- Pivot for a stay that stops a tipping front panel, one at each side.
- Datum: the panel's inner face, and the inner face of the cabinet's side next to it.
- The panel is 12 mm PP, and its outside must stay unbroken. Toward the panel's middle there are 60 mm of free surface.
- The stay is a strip 2 mm thick and 13 mm wide with a round end. Its pivot lies 12 mm off the panel.
- Pivot pin: a shoulder screw, 6 mm across and 2.5 mm long, with a head 3 mm high toward the cabinet's side. Its M5 thread, 10 mm long, takes a lock nut.
- The bracket's pivot face stands 6.75 mm from the cabinet's side, which leaves room for stay and head.
- Pull at full opening: 130 N, mostly away from the panel.
- Indoors, dry; 400 a year.

With only 6.75 mm toward the cabinet's side, the foot has to point the other way, to the middle of the panel. That gives a plain angle: a foot of 26 x 32 mm and a leg 20 mm high, laser-cut from 2 mm 304 and bent once.

The leg has a 5.1 mm hole at 12 mm height for the M5 thread. The pin's 6 mm shoulder cannot pass it and seats on the leg, so the stay stays free to turn when the nut is tight.

Two 3.9 mm holes in the foot take short tapping screws from inside. They lie 18 mm from the pivot face, which keeps their heads 4.7 mm clear of the pin's thread end, and 20 mm apart.

If all 130 N pull straight off the panel, the foot bends at its screws: 130 × 19.25 = 2.5 N m on 16 mm³, or 155 MPa. 304 stands that without yielding. The angle is symmetrical, so it fits both sides.

The model, in CadQuery:

```python
"""Stay bracket. Its foot lies on the panel's inner face at z = 0; x runs from the pivot face, 6.75 mm from the cabinet's side, to the panel's middle."""

import cadquery as cq

CLEAR = {3: 3.4, 3.5: 3.9, 4: 4.5, 5: 5.5, 6: 6.6, 8: 9}
STAY_T = 2
STAY_OFF = 12
STAY_BRACKET_W = 26
STAY_BRACKET_L = 32
SIDES = (-1, 1)

STAY_SEATS = [(STAY_BRACKET_W - 8, s * (STAY_BRACKET_L / 2 - 6)) for s in SIDES]

p = (
    cq.Workplane("XZ")
    .polyline([
        (0, 0),
        (STAY_BRACKET_W, 0),
        (STAY_BRACKET_W, STAY_T),
        (STAY_T, STAY_T),
        (STAY_T, STAY_OFF + 8),
        (0, STAY_OFF + 8),
    ])
    .close()
    .extrude(STAY_BRACKET_L / 2, both=True)
)
p = p.edges("|Y").edges(cq.selectors.NearestToPointSelector((STAY_T, 0, STAY_T))).fillet(STAY_T)
p = p.edges("|Y").edges("<X and <Z").fillet(2 * STAY_T)

p = p.cut(cq.Workplane("XY").pushPoints(STAY_SEATS).circle(CLEAR[3.5] / 2).extrude(STAY_T))
p = p.cut(cq.Workplane("YZ").center(0, STAY_OFF).circle(5.1 / 2).extrude(STAY_T))

result = p
```
